- The bone of a robot's forearm: it joins the elbow's block to the hand and leads the hand's cable.
- Datum: the wrist; z up the forearm.
- Hand: a socket of 16.2 mm bore from z = 2 to 24. Two M3 screws come in from opposite sides at z = 14.
- Elbow block: a 16.1 mm bore from z = 158 to 182, with M4 set screws at z = 162 and 178.
- Cable: four wires side by side, 3 mm wide in all, drawn through during assembly.
- Load: visitors pull on the palm, 56 mm beyond the wrist, with up to 55 N sideways before a joint gives way.
- Every gram here loads the elbow and shoulder motors.
- Quantity: 120 a year.

Both seats are round and in line, so a length of standard drawn tube is enough: 16 mm outside, 180 mm long, sawn square. Extruded tube may be 0.25 mm oversize, too much for the block's bore. The drawn tube fills the elbow block from end to end and stands on the floor of the hand's socket.

The bending is greatest where the tube leaves the block, 214 mm from the palm: 55 x 214 = 11.8 N m. With a 3 mm wall that is 11,800 / 341 = 35 MPa, little for 6061-T6. A thinner wall would bear it too, but the wall also has to hold threads. Three millimetres give an M3 screw six turns, so the wrist needs no nuts inside the tube, where they would be in the cable's way.

One tapping through both walls puts the two threads in line. The 10 mm bore leaves the wires plenty of room, and the ends and the inner mouths of the threads are deburred so that they are not cut. The tube weighs about 60 g.

CAD program (FreeCAD, mm):

```python
"""Forearm tube. Its lower end is at z = 0, which is 2 mm above the wrist."""

import FreeCAD as App
import Part
from FreeCAD import Vector

BLOCK_BOLTS = (62, 78)
BLOCK_L = 24
FOREARM = 240
TUBE_D = 16
TUBE_WALL = 3
WRIST_SCREW_Z = 14
X = Vector(1, 0, 0)


def sleeve(outer, bore, length):
    return Part.makeCylinder(outer / 2, length).cut(Part.makeCylinder(bore / 2, length))


BLOCK_Z = -sum(BLOCK_BOLTS) / 2
TUBE_L = FOREARM - 2 + BLOCK_Z + BLOCK_L / 2

piece = sleeve(TUBE_D, TUBE_D - 2 * TUBE_WALL, TUBE_L)
screw_hole = Part.makeCylinder(1.5, 2 * TUBE_D, Vector(-TUBE_D, 0, WRIST_SCREW_Z - 2), X)

result = piece.cut(screw_hole)
Part.show(result)
```
